An under-vine knife swings on an upright shaft, and a spring holds it out. Your part must touch each trunk before the blade does and push the knife back.

Measure from the shaft's axis, x along the blade. The cutting edge runs 35 ahead of the axis and ends at x = 245. The shaft is 40 thick and has a 16 mm cross hole, square to the edge, 110 above the blade's edge. The part is held there. Folded right back, the spring's moment on the shaft is 42 N m, and all of it comes from the trunk through your part. The trunk must slide off the end without catching, and bark must not be cut. Soil, stones and wet leaves all day. Two a robot, one for each side: 80 a year.

Bark wants a round surface, and the shaft offers a 16 mm hole, so the feeler is a 16 mm round bar of S355, bent cold and welded into the shaft. Both bends have the same radius of 32, twice the bar, so one bending tool makes them.

The bar leaves the shaft forward, turns through 90 degrees and runs parallel to the edge. Its centre lies 56 ahead of the axis, so 13 mm stay free between bar and edge. After 205 straight it turns back by 45 degrees and ends 288 out, past the knife's tip. That slanted end lets the trunk slide off. Its rim is the last thing that the spring drags over the bark, and a bar cut off square would be sharp there. So the rim is rounded to a radius of 5 mm, which leaves a flat only 6 mm across in the middle of the end.

The worst bending is where it leaves the shaft: 42,000 / (pi x 16³ / 32) = 104 MPa, well under yield. All bends lie in one plane, so the same piece turned over serves the other side.

CAD program (CadQuery, mm):

```python
"""Feeler. Leaves its shaft forward and runs ahead of the knife's edge, which it keeps off the trunk."""

import math

import cadquery as cq

KNIFE_SHAFT_D = 40
FEELER_D = 16
FEELER_R = 32
FEELER_FEEDS = (40, 205, 40)
FEELER_BENDS = (90, 45)
FEELER_END_R = 5  # the free end's rim is the last thing that drags over the bark
FEELER_START = (0, KNIFE_SHAFT_D / 2 - 4, 0)


heading = -90
path = cq.Workplane("XY", origin=FEELER_START).polarLine(FEELER_FEEDS[0], heading)
for angle, length in zip(FEELER_BENDS, FEELER_FEEDS[1:]):
    chord = 2 * FEELER_R * math.sin(math.radians(angle / 2))
    way = math.radians(heading + angle / 2)
    heading += angle
    path = path.tangentArcPoint(
        (chord * math.cos(way), chord * math.sin(way)), relative=True
    ).polarLine(length, heading)

feeler = (
    cq.Workplane("XZ", origin=FEELER_START)
    .circle(FEELER_D / 2)
    .sweep(path)
    .faces(">X")
    .edges()
    .fillet(FEELER_END_R)
)

result = feeler
```
